Rotor shaft for a 100 W servo motor. Positions are from the mounting face, rearward positive.

- Output: 8 h6, tip at -25, 21.5 usable; key 3 x 3 x 14 centred at -12.5; M3 hole 6 deep in the end. It leaves through a 10.8 hole.
- Front bearing 10 x 22 x 6, from -1 to 5, fitted over the output end with retaining compound.
- Rotor, fitted from the rear: a brass ring of bore 11 at 8 to 11, two laminated packs of bore 11.06 at 11 to 42, another ring to 45. The packs have an inward key 2.97 wide that ends 4.7 from the axis.
- Rear bearing 6 x 15 x 5, from 49 to 54.
- Encoder hub of bore 5, from 68.5, clamped on the end at 76.5 by an M2.5 x 8 screw through 2.5 mm.

Loads: 88 N sideways at mid-key, 59 N along the shaft either way, 0.95 N m, 4500 rpm. 50,000 a year.

I turn it from C45 bar and grind the journals between centres, so that bearings, rotor and encoder share one axis. Both tapped holes have 60-degree countersinks, which serve as those centres.

The diameters fall away from a 12.5 collar between 5 and 8. The front bearing stops on its front face, the rotor on its rear face, and each part passes freely over the smaller steps outside its seat. Bearing journals are 0.005 over their bores. A push into the motor leads the collar away from the front bearing, and at the low end of k5 the press is only 0.001, so retaining compound holds that journal too. The rotor's seat is 11.03: a press for the brass rings, and free for the packs, which are bonded. A 9 mm neck gives the rear bearing its shoulder. The tail is 4.99 for the hub.

The packs' keyway is 3 wide, has its floor at 4.6 and opens to the rear, so the packs slide on. The output keyway is 2.98 wide and holds its key tight. At its inner end the side load bends the shaft with 616 N mm over 37 mm³, about 17 MPa, which C45 carries easily.

CAD program (FreeCAD, mm):

```python
"""Shaft."""

import math

import FreeCAD as App
import Part
from FreeCAD import Vector

LEAD_IN = 0.3
PRESS = 0.03  # a shaft over its bore
TIGHT = 0.005  # a k5 journal over its bearing's bore
FLANGE_T = 5
FRONT_BEARING = (10, 22, 6)
REAR_BEARING = (6, 15, 5)
FRONT_BEARING_Z, REAR_BEARING_Z = FLANGE_T - FRONT_BEARING[2], 49
SPACER_Z = REAR_BEARING_Z + REAR_BEARING[2]
SHEET_T = 0.5
MAIN_SHEETS = 48
END_SHEETS = 3
STACK_Z = 13
STACK_L = (MAIN_SHEETS + 2 * END_SHEETS) * SHEET_T
STACK_MIDDLE = STACK_Z + STACK_L / 2
ROW_SHEETS = 31
CORE_BORE = 11
ROW_L = ROW_SHEETS * SHEET_T
CORE_Z = STACK_MIDDLE - ROW_L
CORE_KEY_W = 3
CORE_KEY_ROOT = 4.6
BALANCE_T = 3
SHAFT_D, SHAFT_OUT, SHAFT_USABLE, COLLAR_D, TIP_CHAMFER = 8, 25, 21.5, 9, 0.5
KEY_W, KEY_L, KEYWAY_DEPTH, KEY_Z = 3, 14, 1.8, -12.5
KEYWAY_W = KEY_W - 0.02  # P9: the key sits tight
TIP_THREAD_D, TIP_THREAD_L, TIP_CENTRE_D, CENTRE_ANGLE = 3, 6, 3.8, 60
SHOULDER_D, NECK_D, TAIL_D, SHAFT_END = 12.5, 9, 5, 76.5
TAIL_THREAD_D, TAIL_THREAD_L, TAIL_CENTRE_D = 2.5, 6.5, 3


def turned(*points):
    """Half the section of a round piece, from (diameter, z) corners."""
    corners = [Vector(d / 2, 0, z) for d, z in points]
    return Part.Face(Part.makePolygon(corners + corners[:1]))


CORE_SEAT_END = CORE_Z + 2 * ROW_L + BALANCE_T + LEAD_IN


def shaft_steps():
    """(diameter, from, to) from the tip to the encoder's end."""
    sizes = [(SHAFT_D, SHAFT_USABLE - SHAFT_OUT), (COLLAR_D, FRONT_BEARING_Z), (FRONT_BEARING[0] + TIGHT, FLANGE_T), (SHOULDER_D, CORE_Z - BALANCE_T),
             (CORE_BORE + PRESS, CORE_SEAT_END), (NECK_D, REAR_BEARING_Z), (REAR_BEARING[0] + TIGHT, SPACER_Z + LEAD_IN), (TAIL_D - 0.01, SHAFT_END)]
    starts = [-SHAFT_OUT] + [z for _, z in sizes]
    return [(d, start, end) for (d, end), start in zip(sizes, starts)]


def shaft_corners():
    """The outline, with a lead-in where each step faces the nearer end."""
    corners = []
    for d, start, end in shaft_steps():
        lead = TIP_CHAMFER if d == SHAFT_D and start < 0 else LEAD_IN
        corners += [(d - 2 * lead, start), (d, start + lead)] if start < 0 else [(d, start)]
        corners += [(d, end - lead), (d - 2 * lead, end)] if start > FLANGE_T else [(d, end)]
    return corners


def keyway(x, start, end, width, depth):
    """A round-ended slot along z, from its floor at x out towards -x; start and end are the arcs' centres."""
    r = width / 2
    a, b = Vector(x, -r, start), Vector(x, -r, end)
    c, d = Vector(x, r, end), Vector(x, r, start)
    outline = Part.Wire([
        Part.LineSegment(a, b).toShape(),
        Part.Arc(b, Vector(x, 0, end + r), c).toShape(),
        Part.LineSegment(c, d).toShape(),
        Part.Arc(d, Vector(x, 0, start - r), a).toShape(),
    ])
    return Part.Face(outline).extrude(Vector(-depth, 0, 0))


def tapped_centre(thread_d, centre_d, length, z, direction):
    """A blind hole with a countersunk mouth at z."""
    mouth = Vector(0, 0, z)
    cone_h = centre_d / 2 / math.tan(math.radians(CENTRE_ANGLE / 2))
    hole = Part.makeCylinder(thread_d / 2, length, mouth, direction)
    return hole.fuse(Part.makeCone(centre_d / 2, 0, cone_h, mouth, direction))


shaft = turned((0, -SHAFT_OUT), *shaft_corners(), (0, SHAFT_END)).revolve(Vector(0, 0, 0), Vector(0, 0, 1), 360)

half_key = (KEY_L - KEYWAY_W) / 2
shaft = shaft.cut(keyway(KEYWAY_DEPTH - SHAFT_D / 2, KEY_Z - half_key, KEY_Z + half_key, KEYWAY_W, KEY_W))
# keyway for the laminations, open to the rear
shaft = shaft.cut(keyway(-CORE_KEY_ROOT, CORE_Z, CORE_SEAT_END, CORE_KEY_W, CORE_KEY_W))
# tapped centres
shaft = shaft.cut(tapped_centre(TIP_THREAD_D, TIP_CENTRE_D, TIP_THREAD_L, -SHAFT_OUT, Vector(0, 0, 1)))
shaft = shaft.cut(tapped_centre(TAIL_THREAD_D, TAIL_CENTRE_D, TAIL_THREAD_L, SHAFT_END, Vector(0, 0, -1)))

result = shaft.removeSplitter()
Part.show(result)
```
